- This closes the service opening of an outdoor instrument housing and carries its connectors.
- Opening: 57 × 36, in a flat face 69 wide. Datum: its centre.
- A 1.5 mm O-ring lies in the housing's 1.15 mm deep groove, 3 mm outside the opening's edge.
- The housing has M3 threads on 54 × 52.
- To carry: three M8 sensor sockets (M10 × 0.75 body, Ø13 flange); a breather (M12 × 1.5, 17 across flats); an antenna jack (6.35 thread, 8 mm nut, sealed from behind).
- Plugs of Ø10 must be turned by hand.
- The leads behind are slack enough to lift the cover off.
- Hosed from any side, and in full sun.
- 200 a year.

A flat plate can seal the opening and hold all five fittings. It is laser cut from 5052 sheet, tapped, and powder coated with the seats masked.

At 4 mm thick, the plate gives the M10 × 0.75 sockets five turns of thread and the breather's M12 × 1.5 more than two. They screw straight in and need no nuts. Only the antenna jack has a plain hole, 6.5 mm, for it is held by its own nut.

The plate measures 68 × 60 with 4 mm corners, which fits the 69 mm face. It covers the O-ring, and its four 3.4 mm holes lie outside the ring, so the screws can't leak inward. Drawn down flat, it squeezes the ring by 0.35 mm, about a quarter.

The sockets stand in a row at 18 mm pitch, 11 mm above centre. That leaves 8 mm between neighbouring plugs for fingers. The breather and the jack sit lower.

CAD program (FreeCAD, mm):

```python
"""Cover."""

import FreeCAD as App
import Part
from FreeCAD import Vector

CLEAR = {3: 3.4, 4: 4.5, 5: 5.5, 6: 6.6, 8: 9}  # ISO 273 medium
PORT_THREAD = (12, 1.5)  # breather
COVER = (68, 60, 4)
COVER_T = 4
COVER_PITCH = (54, 52)
PORT_PITCH = 18
PORT_Y = 11
PORTS = {name: (k * PORT_PITCH, PORT_Y) for name, k in (("Diffuse", 1), ("Direct", 0), ("Sun", -1))}
SOCKET_THREAD = (10, 0.75)
BREATHER_AT, SMA_AT = (-10, -9), (18, -3)  # in the cover
SMA_HOLE = 6.5
COVER_THREADS = [*[(spot, SOCKET_THREAD) for spot in PORTS.values()], (BREATHER_AT, PORT_THREAD)]


def hole(spot, diameter):
    return Part.makeCylinder(diameter / 2, COVER_T + 2, Vector(*spot, -1))


width, depth, corner = COVER
cover = Part.makeBox(width, depth, COVER_T, Vector(-width / 2, -depth / 2, 0))
cover = cover.makeFillet(corner, [e for e in cover.Edges if e.BoundBox.ZLength > COVER_T / 2])

holes = [
    hole((x * COVER_PITCH[0] / 2, y * COVER_PITCH[1] / 2), CLEAR[3])
    for x in (-1, 1)
    for y in (-1, 1)
]
for spot, thread in COVER_THREADS:
    holes.append(hole(spot, thread[0]))
holes.append(hole(SMA_AT, SMA_HOLE))

result = cover.cut(holes)
Part.show(result)
```
